Sheet panels are clamped on a rectangular frame that tilts about its long middle line. This part is one of the frame's two short sides.

- The long sides are hollow sections, 60 mm wide and 100 mm deep, with their centre lines 910 mm apart. Top faces must be level all round. Each long side has six M6 threads through its top wall for copper backing bars; four take screws and two stay free.
- The frame may be 970 mm wide at most, because the panel's edges have to overhang it for welding.
- The tilt drive takes hold under the middle of the part, through a pad 390 mm long and 56 mm wide.
- In a sudden stop the drive puts 1,900 N m into the frame here, about the tilt axis.
- Weld spatter and damp must not get inside.
- Each positioner has two frames, so 240 are needed a year.

I use S235 tube, 60 × 100 × 4, standing on edge. That matches the long sides and puts the depth where the drive bends it. Both ends are sawn at 45°, so the piece measures 970 mm outside and 850 inside. The mitres meet those of the long sides and are welded all round, without end caps. That joins the four tubes into one hollow, and the long sides' free threads, four in each frame, open into it. Left open, they would let damp and spatter into all four tubes. I therefore ask the long sides' designer to close each free thread with an M6 × 6 set screw in thread sealant, flush with the top. It fills the 4 mm wall and stands 2 mm into the hollow. These screws go in after the frame is welded, because the hot air needs a way out until then. The backing bars' own screws, set in thread lock, close the other eight threads.

In a sudden stop the long sides push back with 1,900 / 0.91 = 2.1 kN each, one up and one down. From the pad's end to a long side's centre line is 260 mm, so the tube bends with 0.54 kN m. With a section modulus of 32,500 mm³ that is 17 MPa.

The 56 mm pad sits 2 mm inside each side of the 60 mm width, and the tube's rounded corners leave a groove for its weld. The part has no holes of its own that could let in spatter or damp.

The model, in CadQuery:

```python
"""Frame end."""

import math
import cadquery as cq

FRAME_W = 970
FRAME_TUBE = (60, 100, 4)


def box_tube(w, h, wall, start, end, mitres=(0, 0)):
    """A hollow section along x, w along y; a mitre moves that end by its tangent times y."""
    length = end - start + 2 * w
    section = cq.Workplane("YZ", origin=(start - w, 0, 0))
    tube = section.rect(w, h).extrude(length).edges("|X").fillet(wall)
    tube = tube.cut(section.rect(w - 2 * wall, h - 2 * wall).extrude(length))

    a, b = (math.tan(math.radians(m)) * (w / 2 + 1) for m in mitres)
    mitred = (
        cq.Workplane("XY")
        .polyline([
            (start - a, -w / 2 - 1),
            (end - b, -w / 2 - 1),
            (end + b, w / 2 + 1),
            (start + a, w / 2 + 1),
        ])
        .close()
        .extrude(h, both=True)
    )
    return tube.intersect(mitred)


FRAME_END = (FRAME_W - FRAME_TUBE[0]) / 2
FRAME_END_TUBE = (*FRAME_TUBE, -FRAME_END, FRAME_END, (-45, 45))

result = box_tube(*FRAME_END_TUBE)
```
